Design the winding for one tooth of a twelve-tooth servo motor stator. Four of them in series make a phase.

- A phase must link at least 0.2 Wb; the rotor gives 2.54 mWb per turn.
- It carries 15.3 A continuously and may lose 80 W at 130 °C.
- Tooth: 11 mm wide, 160 mm long, lined with 0.25 mm of insulation. Wire may lie between 40.7 and 58 mm from the motor's axis.
- The tooth's ends are domed: 2.5 mm straight, then 5.5 mm radius.
- Teeth stand 30 degrees apart, and a 3.2 mm winding needle must still pass between two finished neighbours.
- Both ends finish at the rear in a board whose top is 22 mm above the stack. Its holes are at 42.4 mm along the tooth's centre line and 6.7 mm to one side, and at 56.8 mm and 10 mm to the other.
- 60,000 a year.

0.2 Wb over four coils at 2.54 mWb a turn asks for 19.7 turns, so each coil has 20.

Copper wire of 1.8 mm has 2.54 mm² and carries 6 A/mm². The mean turn is about 385 mm, so a phase has 30.8 m of wire and 0.30 ohm at 130 °C. It loses 15.3² x 0.30 = 70 W.

The slot narrows toward the bore, so the layers hold 8, 7 and 5 turns, wound with a needle directly on the tooth. Each layer lies in the grooves of the one below and adds only 1.66 mm instead of a full wire. Two finished neighbours leave a lane of 4.1 mm for the needle.

Winding starts near the bore and ends near the yoke, on the other side of the tooth. The first lead is set half a pitch inward to rise clear of the second layer. Both leads end 1 mm above the board, for soldering.

The model, in CadQuery:

```python
"""Coil."""

import math
import cadquery as cq

STACK_L = 160
TOOTH_W = 11
TOOTH_ROOT = 58
LINER_T = 0.25
DOME_RISE = 2.5
CHEEK_H = (13, 20)
WIRE_D = 1.85
WIRE_PITCH, VARNISH, LAYERS = 1.92, 0.05, (8, 7, 5)    # turns in each layer; two coils leave the needle a lane of 4
LAYER_RISE, CROSSING_RISE = 2.2, 1.8            # at the rear, where the turns cross
BOARD_T = 2


def lean(height, angle):
    return height * math.tan(math.radians(angle))


def coil_legs():
    """Where the wire runs through the two slots, in the order of winding: (x, y, layer). Each layer lies in the grooves of the one below."""
    outermost = TOOTH_ROOT - LINER_T - VARNISH - WIRE_D / 2
    first, nest = TOOTH_W / 2 + LINER_T + VARNISH + WIRE_D / 2, lean(WIRE_PITCH / 2, 60)
    (x, y, _), *legs = [(outermost - (k + layer % 2 / 2) * WIRE_PITCH, side * (first + layer * nest), layer)
                        for layer, turns in enumerate(LAYERS) for k in (range(turns) if layer % 2 else reversed(range(turns)))
                        for side in (1, -1)]
    return [(x - WIRE_PITCH / 2, y, 0), *legs]      # the first lead rises clear of the second layer


def coil_levels():
    """The z at which each leg begins, and the last one ends. At the rear, each layer crosses over the one below."""
    legs = coil_legs()
    proud = DOME_RISE + TOOTH_W / 2 + WIRE_D / 2 - legs[0][1]
    lead = STACK_L + CHEEK_H[1] + BOARD_T + 1
    bends = [STACK_L + proud + a[2] * LAYER_RISE + (b[2] - a[2]) * CROSSING_RISE if k % 2 else -proud
             for k, (a, b) in enumerate(zip(legs, legs[1:]))]
    return [lead, *bends, lead]


legs, levels = [p[:2] for p in coil_legs()], coil_levels()
wire = []
for k, leg in enumerate(legs):
    run = cq.Edge.makeLine(cq.Vector(*leg, levels[k]), cq.Vector(*leg, levels[k + 1]))
    wire.append(run)
    if k + 1 < len(legs):
        wire.append(cq.Edge.makeTangentArc(run.endPoint(), run.tangentAt(1), cq.Vector(*legs[k + 1], levels[k + 1])))

result = (
    cq.Workplane("XY", origin=(*legs[0], levels[0]))
    .circle(WIRE_D / 2)
    .sweep(cq.Wire.assembleEdges(wire), transition="transformed")
)
```
